Through an opening 90 mm wide and 115 mm high in a crusher's 12 mm side wall, the owner looks at the hammers with the machine stopped; this piece closes it against dust and stone thrown at up to about 43 m/s. From the opening's centre, the upright hinge axis is 86 mm to one side and 15 mm out from the wall, with a 22 mm hinge tube 165 mm long, and an M12 screw enters the wall 78 mm to the other side. A sponge gasket 130 mm wide, centred on the opening, is squeezed to 4 mm, and two doors go on each of 60 machines a year.

No liner covers the opening, so stone can hit this plate directly. I make it 15 mm thick in mild steel, heavier than the wall around it. At 170 x 165 mm it still weighs only 3.3 kg.

Its height matches the hinge tube, which is welded along the whole edge. That laps the opening by 25 mm above and below, by 30 mm toward the hinge and by 50 mm toward the screw. The extra width on that side carries the 13.5 mm screw hole outside the gasket, so the sponge stays whole and dust has no way out through the hole.

The outline is a plain rectangle, cut from plate and painted after welding.

CAD program (CadQuery, mm):

```python
"""Door. The origin is the plate's centre, on the face toward the wall; the opening's centre is at x = 10, and the hinge is on the +x side."""

import cadquery as cq

FLANGE = 15
M12_HOLE = 13.5
DOOR_AT = (875, 862)
DOOR_SIZE = (170, 165)
LATCH_X = DOOR_AT[0] - DOOR_SIZE[0] / 2 + 17

w, h = DOOR_SIZE

result = (
    cq.Workplane("XY")
    .rect(w, h)
    .moveTo(LATCH_X - DOOR_AT[0], 0)
    .circle(M12_HOLE / 2)
    .extrude(FLANGE)
)
```
